Design the front end of a 1.5 kW servo motor. It bolts the motor to the machine and carries the front bearing. Distances run rearwards from the mounting face.

- Machine: 130 mm square, pilot 110 h7 x 6 mm, four M8 on a 145 mm circle, on the diagonals
- Shaft seal 25 x 45 x 7, from −5.8 to 1.2
- Bearing 25 x 52 x 15, from 3 to 18, its width up to 0.12 under size. A plate with three M3 screws on a 60 mm circle clamps it.
- A circlip, 35 mm across when spread, goes in from the front, before the seal
- Housing: joint at 16.5, spigot 126 mm and 5 mm long with an O-ring, M5 threads on a 138 mm circle, 14° off the diagonals
- Coil ends reach forward to 11.3, between radii 39 and 56

Loads: 1,060 N on the bearing, 200 N thrust, 21.5 N m. Up to 105 °C, IP65. The faces that meet the machine pass heat and must hold their size; the rest should match the black body. 20,000 a year.

At 20,000 a year a die-cast A380 shield pays for its die, and only the working faces are machined. It is painted all over first; turning then bares face, pilot and hub, so nothing is masked.

The ears are 11.5 mm thick. Between pilot and hub the casting is hollowed to a 3 mm floor, stiffened by eight 6 mm ribs. The floor's rear face lies at 4 mm and the inner ribs end at 8, which leaves 3.3 mm to the coil ends.

The bearing hub has about 4 mm of wall at its root. It ends at 17.85 mm, so a full-width ring stands 0.15 mm proud and one 0.12 mm narrow is still clamped. A 1 mm web backs the seal, and its 38 mm opening lets the circlip through.

Notches 6 mm deep sink the M5 heads, which are 5 mm high, below the mounting face.

CAD program (FreeCAD, mm):

```python
"""Front shield."""

import FreeCAD as App
import Part
from FreeCAD import Vector
from math import acos, asin, atan2, cos, degrees, hypot, radians, sin, sqrt, tan

STOCK = 0.5  # left on cast faces that are machined
DRAFT = 1
CORE_DRAFT = 2
ROOT_R = 0.8
LEAD_IN = 0.5
CLEARANCE_HOLE = {2: 2.4, 3: 3.4, 4: 4.5, 5: 5.5}
FRAME = 130
FRAME_R = FRAME / 2
CORNER_R = 20
FLANGE_T = 11.5
BOLT_CIRCLE = 145
BOLT_HOLE, BOLT_CHAMFER = 9, 0.4
PILOT_D = 109.98
PILOT_H = 6
PILOT_CHAMFER = 0.7
FRONT_L = 16.5
BLOCK_OUT = 42
BLOCK_R = 0.9
BLOCK_ROOT_R = 1.5
VOID = [(24.5, 60.4), (39, 60.4), (39, 52.5)]  # in the blocks that carry no screw
VOID_R = 1.4
TIE_CIRCLE, TIE_ANGLE = 138, 59
NOTCH_W, NOTCH_DEPTH = 11, 6
SPIGOT_D = 126
FRONT_SPIGOT_L = 5
FRONT_ROOM_R = 62.2
RECESS_D, HUB_D = 98, 55
RECESS_FLOOR_Z = 1
RIBS, RIB_W, RIB_Z = 8, 6, -3.5
POCKET_RADII = 29.5, 48
POCKET_DRAFT = 5
FRONT_FLOOR_Z = 4
FRONT_HUB_R, RETAINER_BOSS_R = 30, 3.6
EAR_POCKET_AT, EAR_POCKET = (58.5, 44.5), (8, 4.5)  # cores the ears out from behind
INNER_RIB_W, FRONT_RIB_Z = 2.5, 8
SEAL = 25, 45, 7  # DIN 3760 shaft seal
SEAL_Z = -5.8
WEB_D, WEB_T = 38, 1  # behind the seal
FRONT_BEARING = 25, 52, 15  # 6205, sealed, clearance C3
FRONT_BEARING_Z = 3
RETAINER_Z = FRONT_BEARING_Z + FRONT_BEARING[2]
HUB_END_Z = RETAINER_Z - 0.15  # even a ring that is 0.12 under its width stands proud; the retainer takes that up elastically
FIXED_FIT = 0.024  # N7
ABUTMENT_D = 46
RETAINER_CIRCLE = 60
RETAINER_THREAD_L = 8

UP, DOWN = Vector(0, 0, 1), Vector(0, 0, -1)


def polar(r, angle):
    return r * cos(radians(angle)), r * sin(radians(angle))


def circle_of(d, count, start=0):
    """The centres of holes that are evenly spaced on a circle."""
    return [polar(d / 2, start + k * 360 / count) for k in range(count)]


BOLT_HOLES = circle_of(BOLT_CIRCLE, 4, 45)
TIE_HOLES = circle_of(TIE_CIRCLE, 4, TIE_ANGLE)
RETAINER_HOLES = circle_of(RETAINER_CIRCLE, 3, 90)


def joined(corners):
    """A closed wire through corners, each of one point, or of three on an arc."""
    edges = []
    for corner, following in zip(corners, corners[1:] + corners[:1]):
        if len(corner) == 3:
            edges.append(Part.Arc(*corner).toShape())
        if (following[0] - corner[-1]).Length > 1e-6:
            edges.append(Part.LineSegment(corner[-1], following[0]).toShape())
    return Part.Wire(edges)


def half_section(points, round_at=(), radius=1):
    """A section through the Z axis, from (r, z) points, revolved."""
    points = [Vector(r, 0, z) for r, z in points]
    corners = []
    for k, point in enumerate(points):
        if k in round_at:
            before = (points[k - 1] - point).normalize()
            after = (points[(k + 1) % len(points)] - point).normalize()
            half = before.getAngle(after) / 2
            inward = (before + after).normalize()
            corners.append([point + before * (radius / tan(half)),
                            point + inward * (radius / sin(half) - radius),
                            point + after * (radius / tan(half))])
        else:
            corners.append([point])
    return Part.Face(joined(corners)).revolve(Vector(0, 0, 0), UP, 360)


def bored(profile):
    """All that a bore with this profile takes away."""
    return half_section([(0, profile[0][1]), *profile, (0, profile[-1][1])])


def faced(profile, beyond):
    """All that lies beyond a turned profile, up to that height."""
    return half_section([*profile, (profile[-1][0], beyond), (profile[0][0], beyond)])


def between(edges, inner, outer):
    """The edges whose middles lie between two radii."""
    chosen = []
    for edge in edges:
        middle = edge.valueAt((edge.FirstParameter + edge.LastParameter) / 2)
        if inner < hypot(middle.x, middle.y) < outer:
            chosen.append(edge)
    return chosen


def level_edges(shape, z):
    return [e for e in shape.Edges if abs(e.BoundBox.ZMin - z) < 0.01 and abs(e.BoundBox.ZMax - z) < 0.01]


def outline(arcs, z, offset=0):
    """A smooth outline from (centre, radius, start, end) arcs, anticlockwise.

    The angles are those of the outward normal; a hollow arc has a negative radius.
    """
    corners = []
    for (x, y), radius, start, end in arcs:
        corner = []
        for angle in (start, (start + end) / 2, end):
            dx, dy = polar(radius + offset, angle)
            corner.append(Vector(x + dx, y + dy, z))
        corners.append(corner)
    return joined(corners)


def drafted(arcs, z, height, taper):
    """A prism on an outline, which narrows away from z."""
    offset = -abs(height) * tan(radians(taper))
    return Part.makeLoft([outline(arcs, z), outline(arcs, z + height, offset)], True, True)


def rounded(points, radius):
    """The corner arcs of a rounded polygon, from anticlockwise points."""
    arcs = []
    for k, (x, y) in enumerate(points):
        x0, y0 = points[k - 1]
        x1, y1 = points[(k + 1) % len(points)]
        start = degrees(atan2(y - y0, x - x0)) - 90
        turn = (degrees(atan2(y1 - y, x1 - x)) - 90 - start) % 360
        dx, dy = polar(radius / cos(radians(turn / 2)), start + turn / 2)
        arcs.append(((x - dx, y - dy), radius, start, start + turn))
    return arcs


def repeated(arcs, count):
    """An outline from one of its equal sectors."""
    return [(polar(hypot(x, y), degrees(atan2(y, x)) + turn), radius, start + turn, end + turn)
            for turn in [k * 360 / count for k in range(count)]
            for (x, y), radius, start, end in arcs]


def around(shape, count):
    """Copies of a shape, evenly spaced round the Z axis."""
    return [shape.rotated(Vector(0, 0, 0), UP, k * 360 / count) for k in range(count)]


def ribbed_outline():
    """The body's outline: a round, and a wide block on each side."""
    root_y = BLOCK_OUT + BLOCK_ROOT_R
    root_x = sqrt((FRAME_R + BLOCK_ROOT_R) ** 2 - root_y ** 2)
    root_angle = degrees(atan2(root_y, root_x))
    far, near = FRAME_R - BLOCK_R, BLOCK_OUT - BLOCK_R
    return repeated([
        ((far, near), BLOCK_R, 0, 90),
        ((root_x, root_y), -BLOCK_ROOT_R, 90, root_angle),
        ((0, 0), FRAME_R, root_angle, 90 - root_angle),
        ((root_y, root_x), -BLOCK_ROOT_R, 90 - root_angle, 0),
        ((near, far), BLOCK_R, 0, 90),
    ], 4)


def pocket_outline(radius):
    """The pocket between the first two ribs of the recess."""
    inner, outer = POCKET_RADII
    pitch = 360 / RIBS
    low = degrees(asin((RIB_W / 2 + radius) / (inner + radius)))
    high = degrees(asin((RIB_W / 2 + radius) / (outer - radius)))
    return [
        (polar(outer - radius, high), radius, -90, high),
        ((0, 0), outer, high, pitch - high),
        (polar(outer - radius, pitch - high), radius, pitch - high, pitch + 90),
        (polar(inner + radius, pitch - low), radius, pitch + 90, pitch - low + 180),
        ((0, 0), -inner, pitch - low + 180, low + 180),
        (polar(inner + radius, low), radius, low + 180, 270),
    ]


def hub_outline(radius):
    """The bearing hub with the bosses for the retainer's screws."""
    at = RETAINER_CIRCLE / 2
    reach = FRONT_HUB_R + radius
    spread = degrees(acos((reach ** 2 + at ** 2 - (RETAINER_BOSS_R + radius) ** 2) / (2 * reach * at)))
    x, y = polar(reach, spread)
    lean = degrees(atan2(y, x - at))
    return repeated([
        ((0, 0), FRONT_HUB_R, spread - 30, 90 - spread),
        (polar(reach, 90 - spread), -radius, 90 - spread, 90 - lean),
        (RETAINER_HOLES[0], RETAINER_BOSS_R, 90 - lean, 90 + lean),
        (polar(reach, 90 + spread), -radius, 90 + lean, 90 + spread),
    ], 3)


def voids(z, height):
    """The hollows in the four blocks that carry no screw."""
    return around(drafted(rounded([(-x, y) for x, y in VOID], VOID_R), z, height, CORE_DRAFT), 4)


RECESS_Z = FRONT_L - FRONT_SPIGOT_L - 0.3
SEAL_FLOOR_Z = SEAL_Z + SEAL[2]
FRONT_FACE = [(FRAME * 0.7, 0), (PILOT_D / 2, 0), (PILOT_D / 2, PILOT_CHAMFER - PILOT_H), (PILOT_D / 2 - PILOT_CHAMFER, -PILOT_H), (WEB_D / 2, -PILOT_H)]
SEAL_BORE = [(SEAL[1] / 2 + 0.3, -PILOT_H), (SEAL[1] / 2, 0.8 - PILOT_H), (SEAL[1] / 2, SEAL_FLOOR_Z)]
FRONT_BORE_R = (FRONT_BEARING[1] - FIXED_FIT) / 2
FRONT_BORE = [(FRONT_BORE_R + LEAD_IN, HUB_END_Z), (FRONT_BORE_R, HUB_END_Z - LEAD_IN), (FRONT_BORE_R, FRONT_BEARING_Z),
              (ABUTMENT_D / 2, FRONT_BEARING_Z), (ABUTMENT_D / 2, SEAL_FLOOR_Z + WEB_T), (WEB_D / 2, SEAL_FLOOR_Z + WEB_T), (WEB_D / 2, SEAL_FLOOR_Z - 1)]
FRONT_RECESS = [(SPIGOT_D / 2 + 0.4, FRONT_L), (SPIGOT_D / 2, FRONT_L - 0.9), (SPIGOT_D / 2, RECESS_Z), (FRONT_ROOM_R - 1, RECESS_Z)]


def ear_pockets(z, height):
    along, across = EAR_POCKET_AT
    length, width = EAR_POCKET
    reach = (length - width) / 2
    pockets = []
    for y in (across, -across):
        slot = [((along + reach, y), width / 2, -90, 90), ((along - reach, y), width / 2, 90, 270)]
        pockets += around(drafted(slot, z, height, CORE_DRAFT), 4)
    return pockets


def front_casting():
    """The front shield as it leaves the die, which parts behind the flange's ears."""
    front, back, hub_end = -PILOT_H - STOCK, FRONT_L + STOCK, HUB_END_Z + STOCK
    core_slope = tan(radians(CORE_DRAFT))
    square = [(FRAME_R, -FRAME_R), (FRAME_R, FRAME_R), (-FRAME_R, FRAME_R), (-FRAME_R, -FRAME_R)]
    flange = drafted(rounded(square, CORNER_R), FLANGE_T, -FLANGE_T - STOCK, DRAFT)
    body = drafted(ribbed_outline(), FLANGE_T, back - FLANGE_T, DRAFT)
    pilot_r = PILOT_D / 2 + STOCK + 0.1
    pilot = Part.makeCone(pilot_r, pilot_r - PILOT_H * core_slope, PILOT_H, Vector(0, 0, -STOCK), DOWN)
    casting = flange.fuse(body).fuse(pilot).removeSplitter()

    # recess between pilot and hub, with a pocket between each two ribs
    recess = [(HUB_D / 2, front), (RECESS_D / 2, front), (RECESS_D / 2 - 0.2, RIB_Z), (HUB_D / 2 + 0.2, RIB_Z)]
    casting = casting.cut(half_section(recess, (2, 3), 0.6))
    pocket = drafted(pocket_outline(3), RIB_Z, RECESS_FLOOR_Z - RIB_Z, POCKET_DRAFT)
    pocket = pocket.makeFillet(1.5, level_edges(pocket, RECESS_FLOOR_Z))
    casting = casting.cut(around(pocket, RIBS))

    # notches for the screw heads
    x, y = TIE_HOLES[0]
    notch = [((x, y + NOTCH_W), NOTCH_W / 2, 0, 180), ((x, y), NOTCH_W / 2, 180, 360)]
    casting = casting.cut(around(drafted(notch, NOTCH_DEPTH, -NOTCH_DEPTH - 1, -CORE_DRAFT), 4))

    # room for the coil ends, bearing hub, ribs and bosses
    room = [(0, FRONT_FLOOR_Z), (FRONT_ROOM_R, FRONT_FLOOR_Z), (SPIGOT_D / 2 - 0.3, back), (0, back)]
    casting = casting.cut(half_section(room, (1,), 1)).removeSplitter()
    hub = drafted(hub_outline(2), FRONT_FLOOR_Z, hub_end - FRONT_FLOOR_Z, CORE_DRAFT)
    casting = casting.fuse(hub).removeSplitter()
    sections = []
    for z, inset in ((FRONT_FLOOR_Z, 0), (FRONT_RIB_Z, (FRONT_RIB_Z - FRONT_FLOOR_Z) * tan(radians(3)))):
        inner, outer = FRONT_HUB_R - 1.5 + inset, FRONT_ROOM_R + 1.5 - inset
        side = (INNER_RIB_W + 0.5) / 2 - inset
        sections.append(Part.makePolygon([Vector(inner, -side, z), Vector(outer, -side, z), Vector(outer, side, z),
                                          Vector(inner, side, z), Vector(inner, -side, z)]))
    casting = casting.multiFuse(around(Part.makeLoft(sections, True, True), 6)).removeSplitter()
    casting = casting.makeFillet(ROOT_R, between(level_edges(casting, FRONT_FLOOR_Z), 0, FRONT_ROOM_R - 1.5))
    casting = casting.cut(voids(back, FRONT_FLOOR_Z - back))
    casting = casting.cut(ear_pockets(FLANGE_T, FRONT_FLOOR_Z - FLANGE_T))

    # cored bores and bolt holes
    seal_r, web_r, bearing_r = SEAL[1] / 2 - STOCK, WEB_D / 2 - STOCK, FRONT_BEARING[1] / 2 - STOCK
    core = [(seal_r + 0.1, front), (seal_r - 0.2, SEAL_FLOOR_Z - STOCK), (web_r, SEAL_FLOOR_Z - STOCK), (web_r + 0.1, FRONT_BEARING_Z + STOCK),
            (bearing_r - 0.3, FRONT_BEARING_Z + STOCK), (bearing_r + 0.2, hub_end)]
    casting = casting.cut(bored(core))
    bolt_r, bolt_l = BOLT_HOLE / 2 - 0.3, FLANGE_T + STOCK
    casting = casting.cut([Part.makeCone(bolt_r, bolt_r - bolt_l * core_slope, bolt_l, Vector(x, y, -STOCK), UP)
                           for x, y in BOLT_HOLES])
    tie_r, tie_l = CLEARANCE_HOLE[5] / 2 - 0.3, back - NOTCH_DEPTH
    casting = casting.cut([Part.makeCone(tie_r, tie_r - tie_l * core_slope, tie_l, Vector(x, y, back), DOWN)
                           for x, y in TIE_HOLES])
    return casting.removeSplitter()


shield = front_casting()
shield = shield.cut(faced(FRONT_FACE, -FLANGE_T))
shield = shield.cut(faced([(FRAME, FRONT_L), *FRONT_RECESS], FRAME))
shield = shield.cut(faced([(FRONT_ROOM_R, HUB_END_Z), (0, HUB_END_Z)], FRAME))
shield = shield.cut(bored(SEAL_BORE))
shield = shield.cut(bored(FRONT_BORE))
bolt_hole = bored([(BOLT_HOLE / 2 + BOLT_CHAMFER, 0), (BOLT_HOLE / 2, BOLT_CHAMFER),
                   (BOLT_HOLE / 2, FLANGE_T - BOLT_CHAMFER), (BOLT_HOLE / 2 + BOLT_CHAMFER, FLANGE_T)])
shield = shield.cut([bolt_hole.translated(Vector(x, y, 0)) for x, y in BOLT_HOLES])
shield = shield.cut([Part.makeCylinder(CLEARANCE_HOLE[5] / 2, FRAME, Vector(x, y, HUB_END_Z), DOWN) for x, y in TIE_HOLES])
shield = shield.cut([Part.makeCylinder(3 / 2, RETAINER_THREAD_L, Vector(x, y, HUB_END_Z), DOWN) for x, y in RETAINER_HOLES])

result = shield.removeSplitter()
Part.show(result)
```
